In a scissor lift for 300 kg, two pairs of legs cross at mid-length. This part is the pivot at the crossing. Distances are from the lift's middle plane, in mm, the same on both sides.

- Inner legs: 127 to 134.9, with plain reamed 15 holes.
- Outer legs: 138 to 145.9, with PTFE-lined bushes of 15 bore, rated at 140 MPa, 7.9 long in the leg.
- The legs turn 32° against each other at each stroke.
- Each side carries 6.2 kN with a centred load, and about 10 kN with the load 100 off centre.
- It must go in from one side through all four legs, and come out again for service.
- It may float endways by 2 each way. Retention is by standard 12 mm clips.
- Needed: 300 a year. Grease and dust are present.

Bending settles the steel. The force passes from the middle of the inner leg to the middle of the bush, 11 mm away. At 10 kN that is 110 N m, or 110,000/329 = 334 MPa in a 15 mm shaft. 42CrMo4 hardened to 48 HRC takes this with room to spare. The bush sees 10,000/(15 × 7.9) = 84 MPa of its 140.

The shaft is turned, hardened, ground and chromed, since the lined bushes need a hard, smooth surface. It measures 14.96 all along over the chrome, so the grinding leaves room for that layer. One diameter from end to end lets it slide through all four legs from either side.

It is 303.7 long. A groove near each end, 12 across and 1.35 wide, takes the clip. The grooves start 2 outside the outer legs, which gives the float. Chamfers of 0.8 lead the ends into the bushes.

CAD program (FreeCAD, mm):

```python
"""Centre shaft."""

import FreeCAD as App
import Part
from FreeCAD import Vector

PIN = 15
LEG_T = 7.94
LEG_X = (127, 138)
CLIP_GROOVE, CLIP_W, CLIP_END, CLIP_FLOAT = 12, 1.35, 3.9, 2  # DIN 6799 12


def turned(profile):
    """Revolves corners (radius, z) about Z."""
    points = [Vector(r, 0, z) for r, z in profile]
    face = Part.Face(Part.makePolygon(points + points[:1]))
    return face.revolve(Vector(0, 0, 0), Vector(0, 0, 1), 360)


def grooved_end(r, groove, start, width, end, edge):
    """The end of a pin, with the groove that retains it."""
    return [(r, start), (groove / 2, start), (groove / 2, start + width), (r, start + width), (r, end - edge), (r - edge, end), (0, end)]


PIN_EDGE = 0.8
RUN_R = PIN / 2 - 0.02


def shaft_profile():
    groove = LEG_X[1] + LEG_T + CLIP_FLOAT
    end = groove + CLIP_END
    half = grooved_end(RUN_R, CLIP_GROOVE, groove, CLIP_W, end, PIN_EDGE)
    return [(r, -z) for r, z in half[::-1]] + half


result = turned(shaft_profile())
Part.show(result)
```
